The circuit board of a car's overhead console lies flat above its controls. It needs a lid on its roof side that also backs it up where fingers press from below.

Datum: console's centre line x 0; y forward; z up from the board's back.

- Board: x ±66, y −62 to 56, corners 3 mm, 1.6 mm thick. Its edges must be shielded too.
- Four 2.9 x 16 mm screws pass lid and board into carrier bosses at (±40, −35.5) and (±25, 31). The bosses begin at the board's lower face, and the screws need at least 8 mm in them.
- Keys press at (0, −52), (±27, −52), (±54, −52), (0, −13.8) and (0, 1.7).
- Two switches at (0, 14.5) and (0, 31.5) can pass on 35 N each.
- A 2 x 6-way plug with a latch enters from above at (37, 13) and needs 17 x 24.5 mm.
- A bulkhead stands at y 67.
- Roof space up to 85 °C. 150,000 a year.

A shallow moulded tray in black PC-ABS covers the board and carries its supports in one piece.

Its 1.8 mm walls stand 0.6 mm clear of the board all round and reach 0.5 mm below the board's lower face, so the edges are covered. The front wall ends at about y 58, well short of the bulkhead. Walls and posts have 1° of draft and leave the tool in one direction.

The roof's inner face lies 4 mm above the board. Nine posts, 2.4 mm wide, fill that gap behind the seven keys and two switches, so a press there is passed to the lid as well as the board.

At the screws, 7 mm posts rest on the board, and the clamping force goes straight through. The screw heads sit 5.8 mm above the board's back. A 16 mm screw, less 5.8 and 1.6 mm, keeps 8.6 mm in its boss.

The plug's window has 1 mm corners. The outer edge is rounded 2 mm.

CAD program (CadQuery, mm):

```python
"""Rear cover. The board's back, z 0 in the brief, lies at z 34.6 here; x and y are the brief's."""

import cadquery as cq

DRAFT = 1  # degrees
CLEAR = 3.3
BOARD_Z = 33
COVER_Z = 40.4
BOARD_T, BOARD_HALF, BOARD_REAR, BOARD_FRONT = 1.6, 66, -62, 56
HEADER, HEADER_WINDOW = (37, 13), (17, 24.5)  # keyed, latching header Micro-Fit 3.0, 2 x 6 ways, with room for the plug's latch


def paired(*spots):
    return [(side * x, y) for x, y in spots for side in (-1, 1)]


BOARD_SCREWS = paired((40, -35.5), (25, 31))
KEY_PITCH = 27
KEY_DOMES = [(k * KEY_PITCH, -52) for k in range(-2, 3)]
CALL_DOMES = [(0, -13.8), (0, 1.7)]
LEVER_PIVOT = (23, 13.5)
ROCKER = 8.5
SWITCHES = [(0, LEVER_PIVOT[0] + side * ROCKER) for side in (-1, 1)]
HOOD_WALL = 1.8


def rounded(length, width, r):
    return cq.Sketch().rect(length, width).vertices().fillet(r)


def posts(spots, d, z0, z1, draft=DRAFT):
    return cq.Workplane("XY", origin=(0, 0, z0)).pushPoints(spots).circle(d / 2).extrude(z1 - z0, taper=draft)


def cover_block(grow, z0, z1):
    """The cover's outline, extruded from z0 to z1; it narrows by the draft."""
    length = 2 * (BOARD_HALF + 0.6 + grow)
    width = BOARD_FRONT - BOARD_REAR + 2 * (0.6 + grow)
    return (
        cq.Workplane("XY", origin=(0, (BOARD_REAR + BOARD_FRONT) / 2, z0))
        .placeSketch(rounded(length, width, 3 + grow))
        .extrude(z1 - z0, taper=DRAFT)
    )


back, roof = BOARD_Z + BOARD_T, COVER_Z - HOOD_WALL
window = (
    cq.Workplane("XY", origin=(*HEADER, roof))
    .placeSketch(rounded(*HEADER_WINDOW, 1))
    .extrude(COVER_Z - roof)
)

result = (
    cover_block(HOOD_WALL, BOARD_Z - 0.5, COVER_Z)
    .faces(">Z").edges().fillet(2)
    .cut(cover_block(0, BOARD_Z - 0.5, roof))
    .union(posts(BOARD_SCREWS, 7, roof, back))
    .union(posts(KEY_DOMES + CALL_DOMES + SWITCHES, 2.4, roof, back))  # props behind the keys
    .cut(posts(BOARD_SCREWS, CLEAR, back, COVER_Z, 0))
    .cut(window)
)
```
